We want the power electronics of a driverless vehicle wired and tested on a bench, then hung in the cabinet as one unit. You design the carrier, 25 a year.

Positions are across (left positive) and up, from the middle of the wall's four M6 threads, which lie at ±235, ±150. Every unit has 5 mm ears for M5 screws:

- traction controller: 1 and 215 across, each at 2 and 128 up
- steering controller: −212 and −58, 85 up
- line contactor: −72 and −8, 95 down
- pump contactor: 156 and 220, 95 down
- fuse box: −229 and −115, 75 down

Together they weigh 5.3 kg. The traction controller sheds about 150 W through its back. Battery lugs end 166 below the middle, and a shelf lies 210 above. The wall behind is flat painted steel, and the air is dry.

The controller's 150 W has to leave through its back, so the plate spreads heat as well as holding things. That points to aluminium. It is 5052-H32 sheet, laser-cut and left bare; how warm the controller gets is to be tested.

At 500 × 330 mm it takes in all the units' ears and the four wall screws. Its lower edge, 165 mm below the middle, just clears the battery lugs.

The 5.3 kg would allow a thinner sheet; the screws decide. An M5 × 12 screw passes the 5 mm ear and has 7 mm left. In 8 mm of plate all of that finds thread, and the tip doesn't reach the wall. So the twelve unit holes are simply tapped through, with no nuts behind, and any unit can be changed with the plate in place.

The four corner holes are 6.6 mm clearance for M6, and the plate lies flat on the steel wall, which takes part of the heat.

The model, in CadQuery:

```python
"""Power plate."""

import cadquery as cq


def grid(xs, ys):
    return [(x, y) for x in xs for y in ys]


PLATE_Y, PLATE_Z, PLATE_SIZE, PLATE_T = 440, 1000, (500, 330), 8
PLATE_SCREWS = grid((-235, 235), (-150, 150))
EAR = 14
UNITS = {
    "Traction controller-1": (-332, 1065, 200, 150),
    "Steering controller-1": (-575, 1085, 140, 110),
    "Contactor-1": (-480, 905, 50, 90),
    "Contactor-2": (-252, 905, 50, 90),
    "Main fuse-1": (-612, 925, 100, 110),
}
DRIVE, STEER, LINE, PUMP, FUSE = UNITS
POWER_UNITS = [DRIVE, STEER, LINE, PUMP, FUSE]
CLEAR = {3: 3.4, 4: 4.5, 5: 5.5, 6: 6.6, 8: 9, 10: 11, 12: 13.5, 16: 17.5}


def ear_spots(name):
    _, _, w, h = UNITS[name]
    return grid((-(w + EAR) / 2, (w + EAR) / 2), (-h / 2 + 12, h / 2 - 12) if h > 120 else (0,))


def unit_screws(names):
    """y and z of the screws that hold these units."""
    return [(UNITS[name][0] + u, UNITS[name][1] + v) for name in names for u, v in ear_spots(name)]


side = -1

plate = (
    cq.Workplane("XY")
    .rect(*PLATE_SIZE)
    .extrude(PLATE_T)
    .edges("|Z")
    .fillet(6)
    .faces(">Z")
    .workplane(origin=(0, 0, PLATE_T))
    .pushPoints(PLATE_SCREWS)
    .hole(CLEAR[6])
    .faces(">Z")
    .workplane(origin=(0, 0, PLATE_T))
    .pushPoints([(y - side * PLATE_Y, z - PLATE_Z) for y, z in unit_screws(POWER_UNITS)])
    .hole(5)
)

result = plate
```
